Owners of a toy quadcopter open this door at every charge. Toy rules ask for a tool, and for a fastener that stays with the door or the toy.

Datum: axis of the M2 fixing point, z = 0 at the housing's lower face, tail toward +x; mm.

- The hatch runs from x 5.7 to 56.7 and is 26.1 wide; the housing is 27.9 wide outside.
- At the tail end is a sill 0.9 thick, with 1.4 of free depth behind its edge.
- The fixing point has an M2 thread. Wheel forks leave 11.9 between them there.
- The 16 g cell is centred on x 33.3, its underside at z 2.2. A foam pad, 16 × 11 × 3, is glued to the door to press on it. A fall loads the door with 16 N.
- The cell and the electronics above it need air.
- The floor is 9 below.
- 100,000 a year.

One screw and two hooks close the door, so it opens quickly yet still needs a tool. The screw has a 1.4 mm neck, 1.5 mm long. The door is 1.05 mm thick with a 1.7 mm hole, so the M2 thread is wound through once and then can't drop out.

At the tail, two tongues 5 mm wide reach 1.15 mm over the sill. In a fall they take 58% of the 16 N, about 9 N. That bends their 1.1 mm roots to roughly 10 MPa, well within ABS. Two other places work harder: the screw's tab, 6 mm wide, reaches roughly 32 MPa, and the tops of the plate's two ribs, midway between screw and tongues, roughly 40 MPa, about where ABS yields. That leaves next to no margin, so before the mould is cut the plate must get two more ribs of the same section, 40 mm long and 8 mm to each side of its centre line, clear of pad and slots. They bring the rib tops down to roughly 23 MPa. The tab then works hardest, and the first moulded doors must still be dropped with the cell in before the mould is released. I choose ABS because the plate spans 57 mm between its fixings and has to stay flat against the pad, which it squeezes by 0.8 mm.

Two low ribs, 1.8 mm high, fit inside the hatch and keep the door from shifting sideways. Six slots, 14 × 1.3 mm, let air in on both sides of the pad. A narrow tab carries the screw between the wheel forks. The mould steps up under the tongues, so it needs no slides.

The model, in CadQuery:

```python
"""Battery door. The origin lies 25.8 mm tailward of the fixing point's axis and 28 mm above the lower face of the housing, here called the belly."""

import cadquery as cq

BELLY_Z = -28
BELLY_WALL = 0.9
HATCH_X = (-20.1, 30.9)
DOOR_SCREW_X = -25.8
DOOR_W = 27.6
DOOR_T = 1.05
TONGUE_L = 1.3
TONGUE_W = 5
TONGUE_Y = 6
DOOR_HOLE = 1.7


def sides(x, y):
    return [(x, y), (x, -y)]


def tongue_side():
    back, top = HATCH_X[1] - 0.15, BELLY_Z + BELLY_WALL + 0.15
    return [(back - 1.1, BELLY_Z), (back, BELLY_Z), (back, top), (back + TONGUE_L - 0.3, top), (back + TONGUE_L, top + 0.15), (back + TONGUE_L, top + DOOR_T), (back - 1.1, top + DOOR_T)]


def make_battery_door():
    """Hooks over the belly's sill and carries one captive screw"""
    x0, x1 = HATCH_X[0] - 0.4, HATCH_X[1] - 0.15
    door = (
        cq.Workplane("XY", origin=(0, 0, BELLY_Z - DOOR_T))
        .moveTo((x0 + x1) / 2, 0)
        .rect(x1 - x0, DOOR_W)
        .extrude(DOOR_T)
        .edges("|Z")
        .fillet(1.5)
        .moveTo(DOOR_SCREW_X + 4, 0)
        .slot2D(8 + 6, 6)
        .extrude(DOOR_T)
        .moveTo(DOOR_SCREW_X, 0)
        .circle(DOOR_HOLE / 2)
        .cutBlind(DOOR_T)
        .pushPoints([(x + dx, 0) for x in (-8, 24) for dx in (-3, 0, 3)])
        .slot2D(14, 1.3, 90)
        .cutBlind(DOOR_T)  # vents
    )
    ribs = (
        cq.Workplane("XY", origin=(0, 0, BELLY_Z))
        .pushPoints(sides((HATCH_X[0] + HATCH_X[1]) / 2, 12.8 - DOOR_T / 2))
        .rect(HATCH_X[1] - HATCH_X[0] - 6, DOOR_T)
        .extrude(1.8)
    )
    door = door.union(ribs)
    tongue = cq.Workplane("XZ").polyline(tongue_side()).close().extrude(TONGUE_W / 2, both=True)
    for x, y in sides(0, TONGUE_Y):
        door = door.union(tongue.translate((x, y, 0)))
    return door


result = make_battery_door()
```
